Two wafer pods of 12 kg each ride on this plate, on top of a vehicle's deck. Coordinates are from its centre: x across the vehicle, y to the rear.

- Screwed on from below, M5: pod pins at (±295, 0) and (±95, ±115); guide hoops with feet 60 apart in x, centred on (±225, ±207.5); a middle hoop at (0, ±30); sensor blocks at (±60, ±215).
- Deck: M5 threads at (±300, ±105); its front edge is at y -169.5.
- Set in flush: two acrylic panels 144 square at x ±162, and edge strips 166 long that reach in from x ±350 to ±336.3.
- Sensor leads pass at (0, 192.5) and (0, -150.5), in 9 mm holes.
- A laser scan plane lies at y -231.5; stay at least 5 behind it.
- Twelve a year.

Everything on this plate is placed by its holes, so one laser cut from flat sheet positions pins, hoops, sensors and panels together. It is 5052 aluminium, powder coated.

**Outline:** 700 x 445, with corners of radius 80. The depth gives the outer hoops 15 mm from their screws to the edge. The front edge comes to y -222.5, 9 behind the scan plane.

**Thickness:** 6 mm. Twenty screws come from below and must lie flush on the deck. An M5 countersink is 2.85 deep here, so more than 3 mm stay under each head. Four more, countersunk from above, hold the plate down.

**Overhang:** the plate passes the deck's edge by 53. All six pod pins stand over the deck, so the free part carries only hoops and a sensor block.

The square openings are 0.6 larger than the panels, and the notches for the edge strips are open to the sides.

CAD program (FreeCAD, mm):

```python
"""Nest plate."""

import FreeCAD as App
import Part
from FreeCAD import Vector

CLEAR = {3: 3.4, 4: 4.5, 5: 5.5, 6: 6.6, 8: 9, 12: 13.5}
SUNK_HEAD = 2.24  # ISO 10642, times the thread
NEST_W, NEST_Y, NEST_R, NEST_T = 700, (-543, -98), 80, 6
NEST_PINS = ((295, 0), (95, -115), (95, 115))
NEST_SCREWS, INSERT, INSERT_X = (300, 105), 144, 162
HOOP_X = 225
HOOP_Y = 207.5
HOOP_SPAN = 60
SENSOR_BLOCK = (150, 15, 31)
BLOCK_SCREW = 60
NEST_LIGHT = (166, 14, 20)
UP, DOWN = Vector(0, 0, 1), Vector(0, 0, -1)


def both(*values):
    return sorted({s * v for v in values for s in (-1, 1)})


def grid(xs, ys):
    return [(x, y) for x in xs for y in ys]


def block(x, y, width, length, height):
    """A box centred on (x, y) that stands on z = 0."""
    return Part.makeBox(width, length, height, Vector(x - width / 2, y - length / 2, 0))


def rounded_block(x, y, width, length, height, r):
    box = block(x, y, width, length, height)
    uprights = [e for e in box.Edges if abs(e.Vertexes[0].Z - e.Vertexes[1].Z) > height / 2]
    return box.makeFillet(r, uprights)


def drilled(part, spots, d, depth, z, into):
    """Holes from height z, in the direction into."""
    return part.cut([Part.makeCylinder(d / 2, depth, Vector(x, y, z), into) for x, y in spots])


def countersunk(part, spots, m, depth, z, into):
    part = drilled(part, spots, CLEAR[m], depth, z, into)
    sink = (SUNK_HEAD * m - CLEAR[m]) / 2
    return part.cut([Part.makeCone(SUNK_HEAD * m / 2, CLEAR[m] / 2, sink, Vector(x, y, z), into) for x, y in spots])


NEST_HALF = (NEST_Y[1] - NEST_Y[0]) / 2
NEST_FIXINGS = grid(*map(both, NEST_SCREWS))
PIN_SPOTS = [(side * x, y) for side in (1, -1) for x, y in NEST_PINS]
HOOP_SPOTS = grid(both(HOOP_X), both(HOOP_Y))
BLOCK_Y = NEST_HALF - SENSOR_BLOCK[1] / 2
NEST_UNDER_SCREWS = PIN_SPOTS + [(x + dx, y) for x, y in HOOP_SPOTS for dx in both(HOOP_SPAN / 2)] + grid([0], both(HOOP_SPAN / 2)) + grid(both(BLOCK_SCREW), both(BLOCK_Y))
NEST_WAYS = ((0, NEST_HALF - 30), (0, 72 - NEST_HALF))  # for the sensors' leads

plate = rounded_block(0, 0, NEST_W, 2 * NEST_HALF, NEST_T, NEST_R)
plate = plate.cut([rounded_block(x, 0, INSERT + 0.6, INSERT + 0.6, NEST_T, 3) for x in both(INSERT_X)])
plate = plate.cut([block(x, 0, 2 * NEST_LIGHT[1], NEST_LIGHT[0] + 0.6, NEST_T) for x in both(NEST_W / 2)])
plate = drilled(plate, NEST_WAYS, 9, NEST_T, 0, UP)
plate = countersunk(plate, NEST_FIXINGS, 5, NEST_T, NEST_T, DOWN)
plate = countersunk(plate, NEST_UNDER_SCREWS, 5, NEST_T, 0, UP)

result = plate.removeSplitter()
Part.show(result)
```
